At the upper end of each rubber track, a 20 mm wide idler turns on this part, which also has to move to tighten the belt. The idler has two ball bearings with 12 mm bores, centred 5.8 mm to either side of its middle. The part's ends lie in slots 12.2 mm wide in two blocks, which start 16 mm from the middle on each side; the slots' floors are 53 mm apart. An M5 screw comes along each slot, 21.5 mm from the middle, and pulls the part up the track. Belt and stairs together load it with up to 1.5 kN. Water and grit get in. Two per truck make 2,000 a year.

A short plain pin can serve the bearings, slide in the slots and take the tightening screws. It is 52 mm long, leaving 1 mm of play between the slots' floors, and turned 0.04 mm under 12 mm, so it slips through the bearings and along the slots.

Each draw screw needs a thread in the pin, so I tap an M5 hole across it 21.5 mm from the middle on each side. The holes lie where the pin is held, so the bending there is small. It is greatest between the bearings: 750 N × 15.7 mm = 11.8 N m over 170 mm³, or 69 MPa. C45 takes that without hardening. Blackening would hardly keep rust off, and a pin that rusts fast in its slots can no longer tighten the belt, so I have it zinc-plated, 8 µm thick. That brings the pin to 11.976 mm, which still slips through the bearings; the M5 tap is run through the holes again afterwards.

CAD program (FreeCAD, mm):

```python
"""Idler axle."""

import FreeCAD as App
import Part
from FreeCAD import Vector

SIDES = (-1, 1)
LEAD = 0.5  # lead-in chamfer of the pin's ends
SLIP = 0.04  # under size as turned, with room for 8 µm of zinc all round
TRACK_W = 32
IDLER_AXLE_D = 12
BLOCK_POCKET = 10.5
DRAW_SCREW = 5.5

half = TRACK_W / 2 + BLOCK_POCKET - 0.5
axle = Part.makeCylinder((IDLER_AXLE_D - SLIP) / 2, 2 * half, Vector(0, 0, -half))
axle = axle.makeChamfer(LEAD, [e for e in axle.Edges if isinstance(e.Curve, Part.Circle)])

length = IDLER_AXLE_D + 2
for k in SIDES:
    z = k * (TRACK_W / 2 + DRAW_SCREW)
    axle = axle.cut(Part.makeCylinder(2.5, length, Vector(0, -length / 2, z), Vector(0, 1, 0)))  # M5, for the draw screws

result = axle
Part.show(result)
```
